Four of these hold a patio grill off the ground, one at each end of two foot beams. The beam is a tube 30 mm wide and 50 mm high, with its top 135 mm above the floor. Its end is cut on a slant: the top edge is 200 mm from the post's middle, the bottom edge 180 mm. The leg is welded to that whole face, runs down and outward, and must stand flat on paving. The loaded grill weighs about 52 kg, and on uneven ground two legs may carry all of it, so allow 255 N on one. The grill must not tip on a 10 degree slope, with its centre of mass 0.85 m up. People walk past it, sometimes barefoot. Yearly need: 8,000.

A 10 degree slope moves the centre of mass 150 mm sideways at floor level, so the foot has to land well beyond that. I splay the leg 26 degrees from upright, which brings its toe to 252 mm.

The section is 30 x 40 x 2 mm S235 tube. Cut at 42 degrees, its 40 mm depth gives a joint face 54 mm long, the same as the beam's slanted end, so the two outlines meet all round for welding. Strength does not decide it: 255 N at about 62 mm from the knee gives only 5 MPa.

The lower end is sawn level with the floor. Left like that, it would end in a sharp corner at 266 mm, just where feet pass, so the toe is faced off upright. That leaves about 31 mm of length on the ground and an opening that a small plate can shut. It is painted after welding.

The part in FreeCAD (millimetres):

```python
"""Leg. Along x from the knee, its outer face up."""

from math import atan, cos, degrees, radians, sin, tan

import FreeCAD as App
import Part
from FreeCAD import Vector

WALL = 2  # of tubes, rails and caps
TUBE_R = 3  # outside corner of all tubes
FOOT_W, BEAM_H, LEG_H = 30, 50, 40  # foot tubes
FOOT_Z = 135  # top of the foot beams
KNEE_Y, TOE_Y = 200, 252
SPLAY = 26  # of the legs, from upright
BEAM_MITRE = degrees(atan(LEG_H / BEAM_H / cos(radians(SPLAY)) - tan(radians(SPLAY))))
LEG_MITRE = 90 - SPLAY - BEAM_MITRE
LEG_L = FOOT_Z / cos(radians(SPLAY))


def rounded_bar(width, height, radius):
    """A bar along x, its top at the height of the leg's outer face less the wall around it."""
    bar = Part.makeBox(
        2 * LEG_L, width, height, Vector(-LEG_L, -width / 2, -(LEG_H + height) / 2)
    )
    long_edges = [e for e in bar.Edges if e.BoundBox.XLength > LEG_L]
    return bar.makeFillet(radius, long_edges)


tube = rounded_bar(FOOT_W, LEG_H, TUBE_R).cut(
    rounded_bar(FOOT_W - 2 * WALL, LEG_H - 2 * WALL, TUBE_R - WALL)
)

# Side view of the saw cuts, running a little past the tube above and below
splay = radians(SPLAY)
knee_slope = tan(radians(LEG_MITRE))
reach = TOE_Y - KNEE_Y
top, bottom = 1, -LEG_H - 1
toe_z = (reach - LEG_L * sin(splay)) * cos(splay)

outline = [
    Vector(-top * knee_slope, -FOOT_W, top),
    Vector((reach - top * cos(splay)) / sin(splay), -FOOT_W, top),
    Vector(LEG_L + toe_z * tan(splay), -FOOT_W, toe_z),  # upright toe
    Vector(LEG_L + bottom * tan(splay), -FOOT_W, bottom),
    Vector(-bottom * knee_slope, -FOOT_W, bottom),
]
saw_cuts = Part.Face(Part.makePolygon(outline + outline[:1])).extrude(
    Vector(0, 2 * FOOT_W, 0)
)

result = tube.common(saw_cuts)
Part.show(result)
```
